- Turns the upright centre shaft that drives a lapping machine's upper plate, at 18 rpm.
- Shaft seat: 45 mm across, 100 mm long, with a lock nut 58 mm across below and a shoulder 50 mm across above. Heights count from the seat's lower end.
- Keys: two, opposite each other, 14 mm wide, 90 mm long with round ends, standing 3.5 mm out of the shaft.
- It meshes with a hardened spur idler of 48 teeth, module 4, on an axis 304 mm away. The idler's teeth reach from 58 to 96 mm.
- Torque: 900 N m at most.
- A gearbox stands 234 mm from the shaft's axis. Another shaft turns 104 mm above the seat's lower end.
- Gear case with open windows and arches, inside a panelled cabinet. Oil drips onto the idler's teeth.
- 40 machines a year, one in each.

Centres of 304 mm at module 4 give 152 teeth for the pair. The idler has 48, which leaves 104 here, and a tip circle of 424 mm that passes the gearbox with 22 mm to spare.

The teeth carry 900 / 0.208 = 4.3 kN. At 36 mm wide they see about 4300 / (36 x 4 x 0.45) = 66 N/mm², low enough for unhardened GJS-600. The idler overlaps them by 1 mm at each end.

The small shaft is the harder part. At its surface the torque is 40 kN, or 20 kN for each key. The hub therefore fills the whole 100 mm seat, and the keys press with 20000 / (76 x 3.5) = 75 N/mm². In a hub only as wide as the teeth they would press with 260.

The hub is 90 mm across and stands mostly below the toothed rim. A 16 mm web with six 40 mm holes joins them. The wheel is cast, turned, broached and hobbed.

The model, in build123d:

```python
"""Centre gear."""

from math import acos, atan, cos, degrees, hypot, pi, radians, sin, tan
from typing import NamedTuple
from build123d import *

CUT = Mode.SUBTRACT
LOW = (Align.CENTER, Align.CENTER, Align.MIN)


class Key(NamedTuple):
    """A DIN 6885 A key on the +x side of its shaft; z is the height of its middle over the machine's floor. A second one lies opposite."""
    shaft: float
    b: float
    h: float
    length: float
    z: float
    count: int = 1


class Gear(NamedTuple):
    """Normal module, teeth and helix angle, right-handed if positive."""
    m: float
    z: int
    helix: float = 0

    @property
    def r(self):
        return self.m * self.z / 2 / cos(radians(self.helix))


def polar(r, angle):
    return r * cos(radians(angle)), r * sin(radians(angle))


def level(z):
    return Pos(0, 0, z)


def turn(angle):
    return Rot(0, 0, angle)


def circle_of(pcd, count, start=0, at=Location()):
    return [at * turn(start + 360 * k / count) * Pos(pcd / 2, 0, 0) for k in range(count)]


def pair(half, middle=0):
    return middle - half, middle + half


KEY_DEPTH = {7: 4, 8: 5, 9: 5.5, 11: 7, 12: 7.5, 14: 9}
KEY_PLAY, KEY_ROOM = 0.02, 0.4  # beside and over a key in its hub
BACKLASH = 0.15  # off each gear's tooth
HOB_TIP = 0.25  # radius, in modules
HARD_CORNER = 0.5
WEB_T, WEB_HOLE, WEB_FILLET, RIM_MODULES = 16, 40, 6, 6
CENTRE_HUB_D = 90
CENTRE_GEAR = Gear(4, 104)
CENTRE_PINION_Z, CENTRE_PINION_W, CENTRE_HUB, CENTRE_FACE_W = 368, 46, 100, 36
CENTRE_GEAR_Z = CENTRE_PINION_Z + CENTRE_PINION_W - CENTRE_HUB
CENTRE_KEY = Key(45, 14, 9, 90, CENTRE_GEAR_Z + CENTRE_HUB / 2, 2)


def outline(points):
    """A face from corners (x, y) or (x, y, radius)."""
    corners = []
    for before, here, after in zip([points[-1], *points[:-1]], points, [*points[1:], points[0]]):
        p = Vector(*here[:2])
        if len(here) < 3 or not here[2]:
            corners.append((p,))
            continue
        a, b = (Vector(*before[:2]) - p).normalized(), (Vector(*after[:2]) - p).normalized()
        half = acos(a.dot(b)) / 2
        corners.append((p + a * here[2] / tan(half), p + (a + b).normalized() * here[2] * (1 / sin(half) - 1), p + b * here[2] / tan(half)))
    edges = []
    for corner, after in zip(corners, [*corners[1:], corners[0]]):
        if len(corner) == 3:
            edges.append(Edge.make_three_point_arc(*corner))
        if (after[0] - corner[-1]).length > 1e-6:
            edges.append(Edge.make_line(corner[-1], after[0]))
    return Face(Wire(edges))


def rectangle(xs, ys, r=0):
    return outline([(xs[0], ys[0], r), (xs[1], ys[0], r), (xs[1], ys[1], r), (xs[0], ys[1], r)])


def teeth(gear, inner=False, count=None, hobbed=True):
    """Involute teeth of 20 degrees, the first on +x; inner gives the room inside a ring gear, count only a sector of it."""
    r, slope = gear.r, tan(radians(20)) / cos(radians(gear.helix))
    base, thick = r * cos(atan(slope)), pi * r / gear.z + (BACKLASH if inner else -BACKLASH)
    root, tip = (r - gear.m, r + 1.25 * gear.m) if inner else (r - 1.25 * gear.m, r + gear.m)

    def flank(k, radius, side):
        pressure = acos(min(1, base / radius))
        return Vector(*polar(radius, 360 * k / gear.z + side * degrees(thick / 2 / r + slope - atan(slope) - tan(pressure) + pressure)))

    def foot(k, side):
        return flank(k, root + blend, side).rotate(Axis.Z, side * degrees(blend / base)).normalized() * root

    blend = HOB_TIP * gear.m * gear.z / (gear.z - 12) if hobbed else 0  # the root fillet that the hob rolls out, wider on a small pinion
    start, edges = hypot(base, max(blend ** 2, (root + blend) ** 2 - base ** 2) ** 0.5 - blend), []
    for k in range(count or gear.z):
        edges += [Edge.make_three_point_arc(*(flank(k, q, side) for q in (start, r, tip))) for side in (-1, 1)]
        edges += [Edge.make_tangent_arc(foot(k, side), foot(k, side) - foot(k + side, -side), flank(k, start, side)) for side in (-1, 1) if hobbed]
        edges += [Edge.make_line(flank(k, tip, -1), flank(k, tip, 1)), Edge.make_line(foot(k, 1), foot(k + 1, -1))]
    if count:
        edges += [Edge.make_line(foot(k, -1), (0, 0)) for k in (0, count)]
    return Face(Wire.combine(edges)[0])


def pad(sketch, start, end, plane=Plane.XY, mode=Mode.ADD):
    """Extrudes a sketch between two offsets of its plane."""
    add(extrude(plane.offset(start) * sketch, end - start, dir=plane.z_dir, mode=Mode.PRIVATE), mode=mode)


def turned(profile, mode=Mode.ADD):
    """Revolves a profile of (diameter, z) or (diameter, z, fillet) about z."""
    add(revolve(Plane.XZ * outline([(p[0] / 2, *p[1:]) for p in profile]), Axis.Z, mode=Mode.PRIVATE), mode=mode)


def disc(d, z0, z1, mode=Mode.ADD):
    with Locations((0, 0, z0)):
        Cylinder(d / 2, z1 - z0, align=LOW, mode=mode)


def block(xs, ys, zs, r=0, mode=Mode.ADD):
    pad(rectangle(xs, ys, r), *zs, mode=mode)


def drill(seats, d, depth, above=0):
    with Locations(*seats):
        disc(d, -depth, above, CUT)


def keyway_top(key):
    return key.shaft / 2 - KEY_DEPTH[key.h] + key.h + KEY_ROOM


def keyed_bore(key, z0, z1, play=KEY_PLAY):
    disc(key.shaft, z0, z1, CUT)
    with PolarLocations(0, key.count):
        block((0, keyway_top(key)), pair((key.b + play) / 2), (z0, z1), HARD_CORNER, CUT)


def toothed(gear, z0, z1):
    """A toothed disc; helical teeth are centred on +x at half height."""
    twist = degrees((z1 - z0) * tan(radians(gear.helix)) / gear.r)
    if twist:
        loft([level(z0 + (z1 - z0) * k) * turn(twist * (k - 0.5)) * teeth(gear) for k in (0, 0.5, 1)])
    else:
        pad(teeth(gear), z0, z1)


def rim_bore(gear):
    return 2 * round(gear.r - RIM_MODULES * gear.m)


def web_holes(gear, hub_d, face):
    drill(circle_of((rim_bore(gear) + hub_d) / 2, 6, 30, level(face[1])), WEB_HOLE, face[1] - face[0])


def pinion(gear, key, hub_d, hub, face):
    """A solid keyed gear with its hub and its teeth between the heights given."""
    toothed(gear, *face)
    disc(hub_d, *hub)
    keyed_bore(key, *hub)


def wheel(gear, key, hub_d, hub, face):
    """The same as a casting, with a thin web."""
    pinion(gear, key, hub_d, hub, face)
    for z, web in zip(face, pair(WEB_T / 2, sum(face) / 2)):
        turned([(hub_d, z), (hub_d, web, WEB_FILLET), (rim_bore(gear), web, WEB_FILLET), (rim_bore(gear), z)], CUT)
    web_holes(gear, hub_d, face)


with BuildPart() as gear:
    wheel(CENTRE_GEAR, CENTRE_KEY, CENTRE_HUB_D, (0, CENTRE_HUB), pair(CENTRE_FACE_W / 2, CENTRE_HUB - CENTRE_PINION_W / 2))

result = gear.part
```
